Please design the cover that closes the underside of a servo case. Take the seam as z = 0, z up, with x toward the lead.

The case above is 40 x 20 mm with 1.2 mm corners. Inside its edge runs a rebate 1 mm deep, starting 0.85 mm from the outer face, on three sides; the +x end has none. It stops 4.6 mm short of the case's corners, where the 4.4 mm posts round the screws begin. Four 2 x 28 mm screws, heads 3.5 across and 1.25 high, come from below at x ±17.6, y ±7.6. They bite from 21 mm above the seam and need 4.5 mm of grip, not counting their 0.4 mm points. Heads must not stand proud.

A circuit board's underside lies at z -0.6 and must be pressed up by a 2 mm foam pad squeezed about 30 %. The board spans x -18.1 to 17.2 and y ±8.1, with its corners cut away to 3.7 mm from the screws' axes. Motor tags reach z -1.3. At +x the cover squeezes a rubber lead seal 6 mm wide. Its flanges, 7.8 mm wide, hang 0.9 mm below the seam on both sides of a 1.65 mm wall. You have 3.5 mm below the seam. The servo gets dusty and is dropped in the post. 50,000 a year.

The cover is a shallow tray in glass-filled nylon, moulded between two plates because nothing in it is undercut.

It is 3.1 mm deep with a 1.1 mm floor. That leaves 1.4 mm under the board, which squeezes the 2 mm pad by 30 %, and 0.7 mm under the motor tags.

Each corner is cut back 4.5 mm square and 1.4 mm high, so a 1.25 mm screw head stays 0.15 mm inside the base. The head bears on 1.7 mm of solid plastic, and 28 - 21 - 1.7 = 5.3 mm of screw is left for the grip and the point.

A lip 0.7 mm thick and 0.8 mm high enters the rebate with 0.1 mm of play and makes a stepped path for dust. It is missing at the lead's end. Turned round, the cover would meet an end with no rebate, so it cannot be fitted wrongly.

The part in CadQuery (millimetres):

```python
"""Bottom cover. Here z = 0 is its underside, and the seam is at z = 3.1."""

import cadquery as cq

LENGTH, WIDTH, CORNER_R = 40, 20, 1.2
DRAFT = 0.5
LOWER_SEAM = 3.1
FLOOR = 1.1
SCREW_X, SCREW_Y = 17.6, 7.6
NOTCH, NOTCH_H = 4.5, 1.4
LIP_SETBACK = 0.95
LIP_T = 0.7
LIP_H = 0.8
LIP_END = 4.8
INSIDE_R = 0.5
BLEND_R = 0.2
SCREW_HOLE_D = 2.2
CORNERS = [(sx * SCREW_X, sy * SCREW_Y) for sx in (-1, 1) for sy in (-1, 1)]


def level(z):
    return cq.Workplane("XY", origin=(0, 0, z))


def lip_outline(setback, end):
    """The filled outline of the lip: set back from the outer faces, and ending short of the case's screw posts."""
    return (
        cq.Sketch()
        .rect(LENGTH - 2 * setback, WIDTH - 2 * end)
        .rect(LENGTH - 2 * end, WIDTH - 2 * setback)
        .clean()
    )


def corner_blocks(z, size, radius, height):
    return (
        level(z)
        .rarray(LENGTH, WIDTH, 2, 2)
        .rect(2 * size, 2 * size)
        .extrude(height)
        .edges("|Z")
        .fillet(radius)
    )


notch_r = LENGTH / 2 - NOTCH
cover = (
    level(LOWER_SEAM)
    .workplane(invert=True)
    .placeSketch(cq.Sketch().rect(LENGTH, WIDTH).vertices().fillet(CORNER_R))
    .extrude(LOWER_SEAM, taper=2 * DRAFT)
    .faces("<Z")
    .edges()
    .fillet(BLEND_R)
)

# Corners cut back for the screw heads
cover = cover.cut(corner_blocks(0, NOTCH, SCREW_X - notch_r, NOTCH_H))

# Lip, notched for the lead; tray; screw holes
inner_length = LENGTH - 2 * (LIP_SETBACK + LIP_T)
inner_width = WIDTH - 2 * (LIP_SETBACK + LIP_T)
lip = (
    lip_outline(LIP_SETBACK, LIP_END)
    .rect(inner_length, inner_width, mode="s")
    .push([(LENGTH / 2, 0)])
    .rect(NOTCH, WIDTH - 2 * LIP_END, mode="s")
    .reset()
)
cover = cover.union(level(LOWER_SEAM).placeSketch(lip).extrude(LIP_H))

tray = (
    level(FLOOR)
    .rect(inner_length, inner_width)
    .extrude(LOWER_SEAM - FLOOR)
    .cut(corner_blocks(FLOOR, NOTCH + FLOOR, SCREW_X - notch_r + FLOOR, LOWER_SEAM - FLOOR))
)
cover = (
    cover.cut(tray)
    .edges(cq.selectors.BoxSelector((-LENGTH, -WIDTH, FLOOR - 0.01), (LENGTH, WIDTH, FLOOR + 0.01)))
    .fillet(INSIDE_R)
)
cover = cover.cut(level(0).pushPoints(CORNERS).circle(SCREW_HOLE_D / 2).extrude(LOWER_SEAM))

result = cover
```
